We need a liner between a wind turbine's head and the steel pipe it stands on, to keep the generator's hum out of the mast and the two metals apart. The pipe is 48.3 mm outside with a 2 mm wall. The head's split socket has a bore of 52.3 mm and is 65 mm deep; the pipe's end stops 62 mm above the socket's mouth. Leads run up the middle into a 30 mm opening in the socket's roof. The head weighs 6 kg and rests on the pipe's end through this part. In a storm it is also pushed sideways with 230 N, 181 mm above the mouth. It must grip once the socket is screwed shut, outdoors, for years. 3,000 are used a year.

Gap and load both point to a soft sleeve with a closed-in top. EPDM stands rain and ozone, and compression moulding gives sleeve and lip in one piece.

The gap round the pipe is (52.3 − 48.3) / 2 = 2 mm. I make the wall 2.25 mm, so closing the socket squeezes it by 11%, and run it the full 65 mm. The top turns in as a 3 mm lip with a 38 mm hole. That covers the whole end of the pipe, whose bore is 44.3 mm, and still clears the 30 mm opening for the leads. The head's 59 N on the pipe's 291 mm² is only 0.2 MPa.

The storm also tilts the socket on the pipe with 230 × 0.15 = 35 N m about the middle of the grip, which the wall takes over 62 mm of the pipe. The outer top corner is rounded 1.5 mm, and the other edges 0.5 mm; only the inside corner under the lip, where the pipe's end seats, stays sharp.

The model, in build123d:

```python
"""Yaw pad."""

from build123d import *

EDGE = 0.5  # radius of the moulded edges
MAST_D = 48.3  # 1-1/2 in pipe size (ISO 4200)
COLLAR_BOTTOM = -174
SOCKET_TOP = -109
PAD_WALL = 2.25  # squeezed to 2 as the socket is screwed shut
PAD_LIP = 3
PAD_HOLE = 38
PAD_CORNER = 1.5


def outline(points, plane=Plane.XY):
    """A closed sketch through (u, v) or (u, v, corner radius)."""
    if sum(a[0] * b[1] - a[1] * b[0] for a, b in zip(points, points[1:] + points[:1])) < 0:
        points = points[::-1]
    with BuildSketch(plane, mode=Mode.PRIVATE) as sketch:
        Polygon(*[p[:2] for p in points], align=None)
        for p in points:
            if len(p) > 2 and p[2]:
                fillet(sketch.vertices().sort_by_distance((*p[:2], 0))[0], p[2])
    return sketch.sketch


bore, height = MAST_D / 2, SOCKET_TOP - COLLAR_BOTTOM
with BuildPart() as pad:
    revolve(outline([(bore, 0, EDGE), (bore + PAD_WALL, 0, EDGE), (bore + PAD_WALL, height, PAD_CORNER), (PAD_HOLE / 2, height, EDGE),
                     (PAD_HOLE / 2, height - PAD_LIP, EDGE), (bore, height - PAD_LIP)], Plane.XZ), Axis.Z)

result = pad.part
```
